Needed: a firm footing for a plummer bearing on top of a hollow beam. Two such bearings carry the hoist shaft of a palletizer.

- Datum: the middle of the beam's top face, below the shaft.
- Beam: 60 mm wide box section with a 5 mm wall and 10 mm corner radii. It runs square to the shaft.
- Bearing foot: 184 mm along the beam, 54 mm across, 18 mm thick at its bolts. The bolts are M14 × 35, fitted from above, 68.5 mm to either side of the datum.
- The beam's inside cannot be reached with a spanner.
- Load, with the gearmotor overhung on the shaft: about 5 kN downward in steady lifting, 11 kN when the brake stops the hoist.
- The bearing must come off again for service.

A 5 mm wall is too thin to thread for M14, and no nut can be held inside the beam. The thread therefore has to sit in a solid bar on top.

I use S235 flat bar, 45 × 20 mm, sawn to 184 mm so that the bearing's foot is supported over its full length. It is welded to the beam and has two holes tapped M14, 137 mm apart.

The 20 mm thickness comes from the bolts. A 35 mm bolt passes 18 mm of foot and engages 17 mm of thread, about 1.2 diameters. Its tip stops 3 mm short of the beam, so the beam needs no hole.

The 45 mm width leaves the beam's rounded edge, 7.5 mm on each side, for the weld. Eleven kilonewtons over 45 × 184 mm is under 2 MPa, so strength does not set the size.

CAD program (CadQuery, mm):

```python
"""Bearing seat. The origin is the middle of one sawn end; z runs along the bar and y points down, so the brief's datum lies at (0, 10, 92)."""

import cadquery as cq

UCP_L = 184  # length of the foot
UCP_E = 137  # bolt spacing
SEAT_W, SEAT_H = 45, 20

seat = cq.Workplane("XY").rect(SEAT_W, SEAT_H).extrude(UCP_L)
bolt_holes = (
    cq.Workplane("XZ", origin=(0, 0, UCP_L / 2))
    .pushPoints([(0, -UCP_E / 2), (0, UCP_E / 2)])
    .circle(14 / 2)
    .extrude(SEAT_H, both=True)
)

result = seat.cut(bolt_holes)
```
